We need 30,000 a year of the cover that shuts the underside of a small servo and holds its circuit board and lead. Take the middle of the finished underside as datum, z up, mm.

The metal case above starts at z 4.0, 40.3×20.2 with R1.2 corners. It has a recess 38.6×18.5, R1.7, up to z 4.8. At −x the rim round it has a notch for the lead, 6.0 wide and also up to z 4.8. The board fills z 3.8–4.8, x −16.9 to 18.1, 16.2 wide, with R2.2 notches round the screws; its parts hang down onto a foam pad 12×14×2.4 at x 2.5.

Four screws at (±17.55, ±7.5) come from below: shank 1.8, head 3.4×1.5, underside of the head at z 1.7. The lead, three 1.3 wires side by side at z 3.15, leaves at −x through a rubber neck 6.2 wide and 3.7 high with an inner flange 7.6 wide; the rubber is bonded to the wires. A tug must not reach the solder. The whole passes a 41×20.5 cut-out. Expect splashes.

Under a live board the cover has to insulate, and it needs a lip, ledges and a notch in one piece, so it is moulded in glass-filled nylon. The mould parts at the seam and the walls have 1° of draft.

A lip 0.8 mm high enters the case's recess with 0.07 mm of play a side and makes the joint a step against splashes. Pillars surround the screws, and their ledges end 0.1 mm under the board, so it cannot drop. The 1.2 mm floor carries the pad, which the parts squeeze.

The notch is 3.3 mm high for a 3.7 mm neck, so closing the case presses the rubber onto the lead. Its flange bears on the inside of the wall and takes a tug. A rib at x −15.5 reaches z 2.7, which is 0.2 mm into the wires, and pinches them against the board. Screw heads sink into 3.6 × 1.7 mm counterbores and end 0.2 mm inside the base.

The part in build123d (millimetres):

```python
"""Bottom cover."""

import math
from build123d import *

CASE_L, CASE_W, CASE_R = 40.3, 20.2, 1.2
LOW_SEAM = 4.0
DRAFT = 1.0
RIM, RECESS_R, SPIGOT_PLAY = 0.85, 1.7, 0.07  # rim round the case's recess, which locates this cover
RECESS_L, RECESS_W = CASE_L - 2 * RIM, CASE_W - 2 * RIM
SPIGOT_L, SPIGOT_W = RECESS_L - 2 * SPIGOT_PLAY, RECESS_W - 2 * SPIGOT_PLAY
SCREW_INSET = 2.6
SCREW_CLEAR = 2.0
SCREW_X, SCREW_Y = CASE_L / 2 - SCREW_INSET, CASE_W / 2 - SCREW_INSET
SIDES = (-1, 1)
CORNERS = [(i * SCREW_X, j * SCREW_Y) for i in SIDES for j in SIDES]
LEAD_IN = 0.3
SCREW_BOSS_R = 2.0
LOW_RECESS = 0.8
BOARD_SEAT_Z = LOW_SEAM + LOW_RECESS
BOARD_X0 = -16.9
BOARD_T = 1.0
BOARD_PLAY = 0.1
BOARD_UNDER = BOARD_SEAT_Z - BOARD_T
BOTTOM_EDGE_R = 0.6
FLOOR_T, LIP_T, HEAD_ROOM_D, HEAD_ROOM_H, LEDGE_R, LEDGE_Z = 1.2, 0.9, 3.6, 1.7, 3.0, BOARD_UNDER - BOARD_PLAY
CLAMP_X, CLAMP_L, CLAMP_W, CLAMP_BITE = -15.5, 1.4, 5.2, 0.2  # rib that pinches the lead against the board
WIRE_D = 1.3
LEAD_Z = BOARD_UNDER - WIRE_D / 2
NOTCH_W, NOTCH_H, NECK_L = 6.0, 2 * (BOARD_SEAT_Z - LEAD_Z), RIM + SPIGOT_PLAY + LIP_T
FLIP = (180, 0, 0)


def level(z):
    return Plane.XY.offset(z)


def edges_at(part, z):
    return [e for e in part.edges() if abs(e.bounding_box().min.Z - z) + abs(e.bounding_box().max.Z - z) < 1e-3]


def plan(z, x0, x1, half_width, r):
    """A rounded rectangle at height z."""
    with BuildSketch(level(z), mode=Mode.PRIVATE) as outline:
        with Locations(((x0 + x1) / 2, 0)):
            RectangleRounded(x1 - x0, 2 * half_width, r)
    return outline.sketch.face()


def grommet_notch():
    """The way of the grommet's neck through the bottom cover's wall."""
    with BuildPart() as notch:
        extrude(plan(BOARD_SEAT_Z, -CASE_L / 2 - NECK_L, BOARD_X0, NOTCH_W / 2 + 0.05, LEAD_IN), amount=-NOTCH_H, taper=DRAFT)
    return notch.part


lip_top, notch = BOARD_SEAT_Z, grommet_notch()
with BuildPart() as cover:
    extrude(plan(LOW_SEAM, -CASE_L / 2, CASE_L / 2, CASE_W / 2, CASE_R), amount=-LOW_SEAM, taper=DRAFT)
    fillet(edges_at(cover, 0), BOTTOM_EDGE_R)
    # Lip that enters the middle case
    extrude(plan(LOW_SEAM, -SPIGOT_L / 2, SPIGOT_L / 2, SPIGOT_W / 2, RECESS_R), amount=LOW_RECESS, taper=DRAFT)
    chamfer(edges_at(cover, lip_top), LEAD_IN)
    # The room leaves a pillar round each screw, and on it a ledge that shuts the board in
    for top, bottom, r in ((lip_top, LEDGE_Z, SCREW_BOSS_R), (LEDGE_Z, FLOOR_T, LEDGE_R)):
        wall = LIP_T + (lip_top - top) * math.tan(math.radians(DRAFT))
        with BuildSketch(level(top)):
            Rectangle(SPIGOT_L - 2 * wall, SPIGOT_W - 2 * wall)
            with GridLocations(2 * (SCREW_X + r), 2 * (SCREW_Y + r), 2, 2):
                RectangleRounded(4 * r, 4 * r, r, mode=Mode.SUBTRACT)
        extrude(amount=bottom - top, taper=DRAFT, mode=Mode.SUBTRACT)
    # Rib that pinches the lead
    extrude(plan(FLOOR_T, CLAMP_X - CLAMP_L / 2, CLAMP_X + CLAMP_L / 2, CLAMP_W / 2, LEAD_IN), amount=LEAD_Z - WIRE_D / 2 + CLAMP_BITE - FLOOR_T, taper=DRAFT)
    # Notch for the grommet, and sunk holes for the case screws
    add(notch, mode=Mode.SUBTRACT)
    with Locations(*[Location((x, y, 0), FLIP) for x, y in CORNERS]):
        CounterBoreHole(SCREW_CLEAR / 2, HEAD_ROOM_D / 2, HEAD_ROOM_H)

result = cover.part
```
